The electronics of a robotic mower sit in a tub closed by a flat lid, and one seal keeps rain and a hose (IPX5) out of that joint.

- Groove in the tub's rim: 4 mm deep, 4.4 mm wide at its floor and about 4.6 at its mouth, with 0.7 mm rounds in the floor's corners.
- The groove's inner edge follows an outline through (±40, -328), (±106, -268) and (±106, 104) mm, with 16 mm corner radii.
- The lid comes down flat on the rim. Its screws are up to 110 mm apart, and the lid is plastic, so the seal must not push it up between them.
- It is laid in by hand, and must survive the lid being opened for service.
- 20,000 a year.

With screws 110 mm apart, the seal has to close on little force. I choose silicone, which stays soft outdoors, and press it as one endless ring in the groove's own outline, so there is no joint to leak and no corner to stretch round.

The section is 5 mm high in a 4 mm groove: 1 mm of squeeze, or 20%. The top 1.2 mm narrows to a ridge 1.2 mm wide. That ridge meets the lid first and yields easily, so the force builds up gently.

The foot is 3 mm wide. It has 0.7 mm free on each side, which keeps it off the rounds in the groove's corners and gives the squeezed rubber somewhere to go: the section fills about three quarters of the groove. The mould parts at the foot, so no flash lies on the sealing ridge.

CAD program (FreeCAD, mm):

```python
"""Lid seal. It stands on z = 0, at its free height."""

import FreeCAD as App
import Part
from FreeCAD import Vector

PLAN, PLAN_R = [(-40, -328), (40, -328), (106, -268), (106, 104), (-106, 104), (-106, -268)], 16
GROOVE = (0, 4.6, 4)
SEAL = (3, 5)


def outline(points, radius, out, z):
    """A closed anticlockwise outline with round corners, moved out about the same corner centres."""
    ring = [Vector(x, y, z) for x, y in points]
    arcs = []
    for k, p in enumerate(ring):
        a, b = p - ring[k - 1], ring[(k + 1) % len(ring)] - p
        a, b = Vector(a.y, -a.x, 0).normalize(), Vector(b.y, -b.x, 0).normalize()
        centre = p - (a + b) * (radius / (1 + a.dot(b)))
        r = radius + out
        arcs.append((centre + a * r, centre + (a + b).normalize() * r, centre + b * r))
    edges = []
    for k, (start, mid, end) in enumerate(arcs):
        edges.append(Part.Arc(start, mid, end).toShape())
        edges.append(Part.LineSegment(end, arcs[(k + 1) % len(arcs)][0]).toShape())
    return Part.Wire(edges)


def slab(points, radius, *levels):
    """A drafted prism on an anticlockwise outline with round corners. Each level is a height and how far the outline stands out there."""
    return Part.makeLoft([outline(points, radius, out, z) for z, out in levels], True, True)


middle = (GROOVE[0] + GROOVE[1]) / 2
outer, inner = [
    slab(PLAN, PLAN_R, *((z, middle + way * half) for z, half in ((0, SEAL[0] / 2), (SEAL[1] - 1.2, SEAL[0] / 2 - 0.05), (SEAL[1], 0.6))))
    for way in (1, -1)
]

result = outer.cut(inner)
Part.show(result)
```
